This cover hides the pan-and-tilt drive under a robot's camera head, and ends both movements. It turns with the pan. 100 a year.

Datum: the tilt axis at its middle; x runs along it.
- Two cheeks, outer faces at x ±41, have M3 threads 30 mm down, 25 mm to front and rear.
- Shafts of 25 mm leave along x on both sides. They carry the head's arms, whose inner faces are at x ±60.8.
- Below is a fixed 120 mm round housing, its top 61 mm down. On it lies a ring 104 mm across and 2 mm high. Two 3 mm pins stand 8 mm out of it at radius 54.5, 99.6° to each side of the front. Pan must stop at 92°.
- The head's hollow, radius 61.5, tilts over the cover. A cross channel in it is 50.6 mm wide and has its roof 65 mm from the axis. Four screw heads, 7.6 mm across, hang 2.2 mm below the roof, at x ±27 and 13 mm to front and rear. Tilt must stop at 22°.
- Leads rise through a 14 mm hole in that roof.
- Stalled servos push with 3 N·m; the head's weight adds 0.8 in tilt.
- Disinfectant mist.

Dome, screw seats and stops in one piece would need a complex mould. At 100 a year I sinter it in PA12 and paint it.

The outside is a 120 mm cylinder with a hemisphere on the tilt axis, 2 mm thick. It clears the head's hollow by 1.5 mm at any tilt, the head's arms by 0.8 mm and the fixed housing by 1 mm. Four inner bosses reach the cheeks, with sunk M3 heads. The shafts pass through 27 mm holes.

For pan, a lug 12° wide stands inside the front of the rim and passes 0.7 mm outside the housing's ring. Half the lug and half a pin take 7.6°, so contact comes at 99.6 − 7.6 = 92°.

For tilt, two ridges on the dome meet the channel's walls. Their flanks are sloped to lie flat on the walls at 22°, and their tops stay 1 mm below the roof and pass 1.2 mm beside its screw heads. The stop force is 3.8 N·m / 0.057 m = 67 N, about 2 MPa at the ridges' roots.

The leads swing by 60 × sin 22° = 22.5 mm. With half their hole that makes 29.5, and the slot reaches 31.

CAD program (CadQuery, mm):

```python
"""Post cover."""

import math
import cadquery as cq


def both(size):
    return -size, size


CLEAR = {3: 3.4, 4: 4.5, 5: 5.5, 6: 6.6, 8: 9.0}
PRINT_WALL = 2
NECK_D = 120
PAN_Z = 1071
HUB_CABLE_D = 14
PAN_LUG_ARC = 12
PAN_LUG_H = 10
PAN_PIN_R = 54.5
TILT_STOP, TILT_LUG_X, TILT_LUG_W, TILT_LUG_Z = 22, 17, 10, (54, 64)  # two lugs on the dome meet the walls of the head's channel
CABLE_SLOT = (HUB_CABLE_D, 62, 5)  # in the dome; the leads stay clear of its ends at both stops
TILT_Z = 1132
CRADLE_HALF = 41
TRUNNION_D = 25
POST_SCREWS = [(y, -30) for y in both(25)]  # y, z on each side
YOKE_W = 50
CHANNEL_HALF = YOKE_W / 2 + 0.3  # half the width of the channel in the head


def boss(d, start, height):
    """Cylinders on the post screws of both sides, from start beyond the cradle outward."""
    return (
        cq.Workplane("YZ")
        .workplane(offset=CRADLE_HALF + start)
        .pushPoints(POST_SCREWS)
        .circle(d / 2)
        .extrude(height)
        .mirror("YZ", union=True)
    )


def hoop(radii, zs, arc=360, first=0):
    """A ring or part of one about Z."""
    return (
        cq.Workplane("XZ")
        .moveTo(sum(radii) / 2, sum(zs) / 2)
        .rect(radii[1] - radii[0], zs[1] - zs[0])
        .revolve(arc, (0, 0, 0), (0, 1, 0))
        .rotate((0, 0, 0), (0, 0, 1), first)
    )


low, radius, stop = PAN_Z + 1 - TILT_Z, NECK_D / 2, math.radians(TILT_STOP)
flank = [((CHANNEL_HALF - z * math.sin(stop)) / math.cos(stop), z) for z in TILT_LUG_Z]
tilt_lugs = (
    cq.Workplane("YZ")
    .workplane(offset=TILT_LUG_X - TILT_LUG_W / 2)
    .polyline(flank + [(-y, z) for y, z in reversed(flank)])
    .close()
    .extrude(TILT_LUG_W)
    .mirror("YZ", union=True)
    .cut(cq.Workplane("YZ").sphere(radius - PRINT_WALL / 2))
)

inner = radius - PRINT_WALL
diagonal = math.sqrt(0.5)
cover = (
    cq.Workplane("YZ")
    .moveTo(inner, low)
    .lineTo(radius, low)
    .lineTo(radius, 0)
    .threePointArc((radius * diagonal, radius * diagonal), (0, radius))
    .lineTo(0, inner)
    .threePointArc((inner * diagonal, inner * diagonal), (inner, 0))
    .close()
    .revolve(360, (0, 0, 0), (0, 1, 0))
)
cover = (
    cover.union(boss(11, 0.1, 18))
    .cut(hoop((radius, radius + 10), (low, -10)))
    .cut(boss(CLEAR[3], 0, 20))
    .cut(boss(6.5, 3, 20))
)

trunnions = cq.Workplane("YZ").circle((TRUNNION_D + 2) / 2).extrude(70, both=True)
cable_slot = (
    cq.Workplane("XY")
    .workplane(offset=40)
    .rect(CABLE_SLOT[0], CABLE_SLOT[1])
    .extrude(30)
    .edges("|Z")
    .fillet(CABLE_SLOT[2])
)
pan_lug = hoop(
    (PAN_PIN_R - 1.8, radius - PRINT_WALL / 2),
    (low, low + PAN_LUG_H),
    PAN_LUG_ARC,
    270 - PAN_LUG_ARC / 2,
)
cover = cover.cut(trunnions).cut(cable_slot).union(tilt_lugs).union(pan_lug)

result = cover
```
